The thumb needs a comfortable, visible end on a latch spring. y is inward from the fan module's face, z from the spring's mid-plane.

The spring is a stainless leaf, 12 mm wide and 0.8 mm thick. It ends at y = −7.5 and has a 2.5 mm hole at y = −4.5. It passes through a slot in the module's face, a 1 mm sheet from y = 0 to 1. The slot is 12.6 mm wide and its lower end is at z = −4.4. The tab must meet that end after about 2.8 mm of travel, so the spring isn't overbent.

Thumb force: up to 25 N. Above, other parts begin at z = 4.6; below, a handle's top is at z = −10.6. The bay's roof edge is at y = 0, from z = 2 to 3. Flame-retardant, please; it sits in electronics. 32,000 a year.

Moulding the tab over the leaf saves a fastener and leaves no play. Plastic fills the 2.5 mm hole and keys the tab, so it can't pull off. The material is PC-ABS, V0 grade, in blue so that it is easy to find.

The head is 14.3 x 8 mm and 6.8 mm high, all of it outside the face and 1.3 mm clear of the roof's edge. A toe 12 mm wide runs back under the leaf through the slot. Its underside is at z = −1.6, so it lands on the slot's end after 2.8 mm. The leaf backs it directly, and a hard thumb loads the sheet, not the spring.

The mould parts at the leaf's mid-plane, with just over 1 degree of draft each way on the head's outside. The recess and the toe have just over 1 degree as well: the recess is 0.08 mm narrower at its floor than at its mouth, and the toe 0.05 mm narrower at its underside than at the leaf. Straight walls would drag on the steel as the mould opens, above all in the recess, where the plastic shrinks onto a core 2 mm high. A recess 2 mm deep in the underside leaves walls of about 2 mm around it, which limits sink marks there. Over the leaf the plastic is 2.8 mm thick, so the top may still sink a little.

The part in CadQuery (millimetres):

```python
"""Latch tab. z is from the fan module's underside; the leaf's mid-plane is at z = 92.6."""

import cadquery as cq

TM = 1.0
FAN_H = 94
LEAF_T = 0.8
LEAF_W = 12
LEAF_ROOT = 37
LEAF_Z, TAB_W, TAB_Y = FAN_H - TM - LEAF_T, 14.3, -5.3

parting = LEAF_Z + LEAF_T / 2

sections = [
    cq.Sketch()
    .rect(TAB_W - draft, 8 - draft)
    .vertices()
    .fillet(1 - draft / 2)
    .moved(cq.Location(cq.Vector(0, TAB_Y, parting + rise)))
    for rise, draft in ((-3.6, 0.15), (0, 0), (3.2, 0.15))
]
tab = cq.Workplane("XY").placeSketch(*sections).loft(ruled=True)

pocket = (
    cq.Workplane("XY", origin=(0, TAB_Y, parting - 3.6))
    .rect(TAB_W - 4, 4.2)
    .workplane(offset=2)
    .rect(TAB_W - 4.08, 4.12)  # draft
    .loft(ruled=True)
    .edges("not <Z")
    .fillet(0.5)
)

# meets the lower end of the slot in the module's face
stop = (
    cq.Workplane("XY", origin=(0, -0.25, FAN_H - 3))
    .rect(LEAF_W - 0.05, 4.45)  # draft
    .workplane(offset=LEAF_Z - (FAN_H - 3))
    .rect(LEAF_W, 4.5)
    .loft(ruled=True)
)

leaf = (
    cq.Workplane("XY", origin=(0, -7.5, LEAF_Z))
    .box(LEAF_W, LEAF_ROOT + 24.5, LEAF_T, centered=(True, False, False))
    .edges("|Z")
    .fillet(1)
    .faces(">Z")
    .workplane(origin=(0, -4.5, 0))
    .hole(2 * 1.25)  # keys the tab
)

result = tab.cut(pocket).union(stop).cut(leaf)
```
